- Carries one circuit from the underside of a plug-in card to a solder pad, and presses on the card.
- Datum, mm: y from the socket's peg line towards the card's entry, z up from the board.
- Pad: 0.5 wide, y = 3.1 to 5.1. Nothing may pass y = 4.6.
- Plastic body: blind pocket y = 1.05 to 3.2, z = 0.90 to 1.28, 0.22 wide at its inner end. Above it a channel at least 0.25 wide, y = -0.55 to 3.7, floor z = 1.95. The face around the pocket's mouth is at y = 3.2.
- Card 0.9 to 1.1 thick, loose between z = 2.75 and 3.90; touched at y = 0.45 to 0.95.
- At least 0.3 N on a 1.0 card anywhere in that space; still touching a 0.9 one.
- Withdrawal drags it outwards with 0.2 N.
- 0.5 A, 100 matings, 260 °C reflow.
- 20,000,000 a year.

A 0.9 card against the top of its space has its underside at z = 3.00, so the crest stands at 3.11. A card on the floor then bends the spring 0.36. The reach is only about 3 mm, and I estimate 860 MPa at that travel. This calls for C5240 XSH phosphor bronze with a yield of at least 950 MPa.

Strip that hard should not be bent, so the contact is blanked flat, 0.2 thick, and stands on edge. Nickel and gold follow, which coats the cut edge that the card rubs.

The crest sits at y = 0.5, near the far limit, for the longest beam. The beam tapers from 0.32 at the root to 0.2, which evens out the stress. The entering card slides up a 15° ramp and presses the spring down.

The anchor arm is 0.40 high, a light press in the 0.38 pocket, with two barbs against withdrawal. The upright stops against the face at y = 3.2. A stub 0.6 high joins the blank to its carrier and takes the insertion push.

The part in CadQuery (millimetres):

```python
"""Lower contact."""

import cadquery as cq
from math import cos, radians, sin, tan

FLOOR_Z = 2.75
CONTACT_Y = -0.5  # the crest's y with the sign reversed (it stands at +0.5): well back, for a long lower spring
STRIP_T, CORNER_R, ROOT_R, TIP_R = 0.2, 0.1, 0.25, 0.09
SEAT, BACK, STUB_END, TOE = 3.2, 3.7, 4.0, 4.55  # the upright's two edges, carrier stub, end of the foot
FOOT_H, FOOT_R, STUB_H = 0.25, 0.12, 0.6
ANCHOR_L, ANCHOR_H, ANCHOR_PRESS = 2.0, 0.4, 0.02  # a light press in its pocket
ANCHOR_DROP = 0.15  # below the stub, so that the spring's root lies low
POCKET_H = ANCHOR_H - ANCHOR_PRESS
BARBS = [(1.25, 0.04), (0.55, 0.08)]  # back from the seat, bite
BARB_LAND, BARB_RAMP = 0.15, 0.3
CREST_R = 0.6
BEAM_MIN = STRIP_T  # no beam is blanked narrower than the strip is thick
LOWER_STUB_Z, LEG_Y, KNEE_Y, KNEE_Z, KNEE_R = 1.05, 3.8, 3.35, 2.6, 0.7
LOWER_RISE = 0.36  # the crest over the slot's floor, which ends its travel
LOWER_RAMP, RAMP_L, WAIST_R, LOWER_TIP_ANGLE, LOWER_TIP_L = 15, 1.5, 2.0, 25, 0.8
LOWER_ROOT, KNEE_DEPTH, KNEE_INNER_R = 0.32, 0.27, 0.6
LOWER_CREST_Z = FLOOR_Z + LOWER_RISE


def polar(point, length, angle):
    return point + cq.Vector(length * cos(radians(angle)), length * sin(radians(angle)))


def lower_beam():
    """The lower spring as (outer corner, depth, outer radius, inner radius): root, knee, waist, crest, tip."""
    centre = cq.Vector(-CONTACT_Y, LOWER_CREST_Z - CREST_R)
    reach = CREST_R / cos(radians(LOWER_RAMP + LOWER_TIP_ANGLE) / 2)
    crest = polar(centre, reach, 90 + (LOWER_TIP_ANGLE - LOWER_RAMP) / 2)
    return [(cq.Vector(LEG_Y, LOWER_STUB_Z + STUB_H), LOWER_ROOT, ROOT_R, CORNER_R),
            (cq.Vector(KNEE_Y, KNEE_Z), KNEE_DEPTH, KNEE_R, KNEE_INNER_R),
            (polar(crest, RAMP_L, -LOWER_RAMP), BEAM_MIN, WAIST_R, WAIST_R),
            (crest, BEAM_MIN, CREST_R, CREST_R - BEAM_MIN),
            (polar(crest, LOWER_TIP_L, 180 + LOWER_TIP_ANGLE), BEAM_MIN, TIP_R, TIP_R)]


def contact_edges(stub_z, beam):
    """A contact's outline in three runs of (y, z, radius): foot side, throat, back of the spring."""
    points, depths, outer_radii, inner_radii = zip(*beam)
    ways = [(b - a).normalized() for a, b in zip(points, points[1:])]
    inner = [point + cq.Vector(-(a + b).y, (a + b).x) * (depth / (1 + a.dot(b)))
             for point, depth, a, b in zip(points, depths, ways[:1] + ways, ways + ways[-1:])]
    anchor_z = stub_z - ANCHOR_DROP
    nose, top = SEAT - ANCHOR_L, anchor_z + ANCHOR_H
    leg = inner[1] - inner[0]
    inner[0] += leg * ((top - inner[0].y) / leg.y)  # the leg's inner edge runs on down to the anchor
    barbs = []
    for at, bite in BARBS:
        y, z = SEAT - at, anchor_z + POCKET_H + bite
        barbs += [(y - BARB_LAND - BARB_RAMP, top, 0), (y - BARB_LAND, z, 0), (y, z, 0), (y + z - top, top, 0)]
    foot = [(STUB_END, stub_z, 0), (BACK, stub_z, CORNER_R), (BACK, FOOT_H, FOOT_R), (TOE, FOOT_H, FOOT_R),
            (TOE, 0, FOOT_R), (SEAT, 0, BACK - SEAT), (SEAT, anchor_z, CORNER_R), (nose, anchor_z, FOOT_R)]
    throat = [(nose, top, FOOT_R), *barbs, *[(p.x, p.y, r) for p, r in zip(inner, inner_radii)]]
    back = [*[(p.x, p.y, r) for p, r in zip(points, outer_radii)][::-1], (STUB_END, stub_z + STUB_H, 0)]
    return foot, throat, back


def rounded_outline(corners):
    """A closed outline on YZ through (y, z, radius) corners, from a sharp first corner."""
    outline = cq.Workplane("YZ").moveTo(*corners[0][:2])
    for before, corner, after in zip(corners, corners[1:], corners[2:] + corners[:1]):
        point, radius = cq.Vector(*corner[:2]), corner[2]
        if radius == 0:
            outline = outline.lineTo(point.x, point.y)
            continue
        a = (cq.Vector(*before[:2]) - point).normalized()
        b = (cq.Vector(*after[:2]) - point).normalized()
        half = a.getAngle(b) / 2
        start = point + a * (radius / tan(half))
        middle = point + (a + b).normalized() * (radius / sin(half) - radius)
        end = point + b * (radius / tan(half))
        outline = outline.lineTo(start.x, start.y).threePointArc((middle.x, middle.y), (end.x, end.y))
    return outline.close()


LOWER_EDGES = contact_edges(LOWER_STUB_Z, lower_beam())

corners = [corner for run in LOWER_EDGES for corner in run]
result = rounded_outline(corners).extrude(STRIP_T / 2, both=True)
```
